The oven's body needs a lid over its insulated chamber and wiring. It only has to keep flour and hands out and tie the tops of the uprights together. Nobody stands on it.

Measure forward from the oven's back face, sideways from its centreline and up from the body's mid-height. The front frame's top flange ends at 970 forward, with its underside at 694 up. The motor rail's front face is at 4 forward. Corner posts have inner faces 507 to each side, and their lips stop at 658 up. The skins' top lips lie on the roof, with their undersides at 694 up.

A 60 mm vent tube comes through at 420 forward on the centreline, and moves back by 2 mm when hot. A cable grommet for a 16 mm hole sits at 955 forward, 475 toward the hinge side. The space below is warm and dry. Yearly need: 400.

With no load and dry surroundings, 1 mm of 430 stainless is enough, and it costs less than 304. The roof is laser cut and folded.

It fills the space between its neighbours: 966 deep and 1,014 wide, with its top at 694 so that the skins' lips lie flat on it. All four edges turn down by 25 mm. That stiffens the sheet and gives upright faces to weld to the posts and the motor rail. The rims end at 669, which is 11 mm above the posts' lips.

The vent hole is 68 mm, 4 mm clear all round, so the tube can move by 2 mm without touching. The grommet has its 16 mm hole.

Left open, the 4 mm gap round the vent tube would let flour fall in, and a loose metal ring with a 61 mm bore would still leave 0.5 mm round the tube. So a ring of 2 mm silicone sheet, 54 mm inside and 100 mm outside, covers the gap. Its bore is 3 mm smaller than the tube all round, so it still grips when the tube has moved by 2 mm. It is of the grade used for oven door gaskets, as the tube can get nearly as hot as the oven. It is stretched over the tube after the damper's lug is welded on and before the damper's rod goes in. Only its outer 5 mm are glued to the roof, with silicone, so that the rest can flex.

At the front, the rounded bend meets the flange only corner to corner, which would leave a slit of 0.8 mm (2√2 − 2) along the flange's edge. A bead of silicone fills the slit and the open corners at its ends, once the welding near it is done. Where the side panels' lips lie, the bead is wiped flush with the roof's top, so that they still lie flat.

The part in CadQuery (millimetres):

```python
"""Roof.

x = 0 is the oven's back face and forward is -x, so `back` is the roof's front edge and `front` its rear one.
y = 0 is the centreline, with the hinge side at -y; z = 0 is the roof's top, 694 above the body's mid-height.
"""

from math import cos, radians, sin
import cadquery as cq

DEPTH = 1030
HALF_W = 510
SKIN = 1
PLATE = 2
HEAVY = 3
INNER = HALF_W - SKIN
WRAP = 60
ROOF_RIM = 25
CONDUIT = (-1000, -496, 795)
CONDUIT_R = 25
CONDUIT_TURN = 25
CONDUIT_FOOT = (CONDUIT[0] + 2 * CONDUIT_R * cos(radians(CONDUIT_TURN)), CONDUIT[1] + 2 * CONDUIT_R * sin(radians(CONDUIT_TURN)))
JOINT_Y = 0
VENT = (-420, JOINT_Y)
VENT_D = 60
CABLE_HOLE = 16


def channel(width, length):
    """A sheet along y with its two long sides bent down, its top at z = 0."""
    outer = (
        cq.Workplane("XY", origin=(0, 0, -ROOF_RIM))
        .box(width, length, ROOF_RIM, centered=(True, True, False))
        .edges("|Y and >Z")
        .fillet(2 * SKIN)
    )
    inner = (
        cq.Workplane("XY", origin=(0, 0, -ROOF_RIM))
        .box(width - 2 * SKIN, length, ROOF_RIM - SKIN, centered=(True, True, False))
        .edges("|Y and >Z")
        .fillet(SKIN)
    )
    return outer.cut(inner)


b, half = 2 * SKIN, INNER - PLATE
back, front = WRAP - DEPTH, -SKIN - HEAVY
depth, width = front - back, 2 * half

# The flanges stop short of the corners, which stay open
roof = (
    channel(depth, width - 2 * b)
    .union(channel(width, depth - 2 * b).rotate((0, 0, 0), (0, 0, 1), 90))
    .translate(((back + front) / 2, 0, 0))
)

result = (
    roof.copyWorkplane(cq.Workplane("XY"))
    .pushPoints([VENT])
    .hole(VENT_D + 8)  # room for the tube to move; a silicone ring covers the gap
    .copyWorkplane(cq.Workplane("XY"))
    .pushPoints([CONDUIT_FOOT])
    .hole(CABLE_HOLE)
)
```
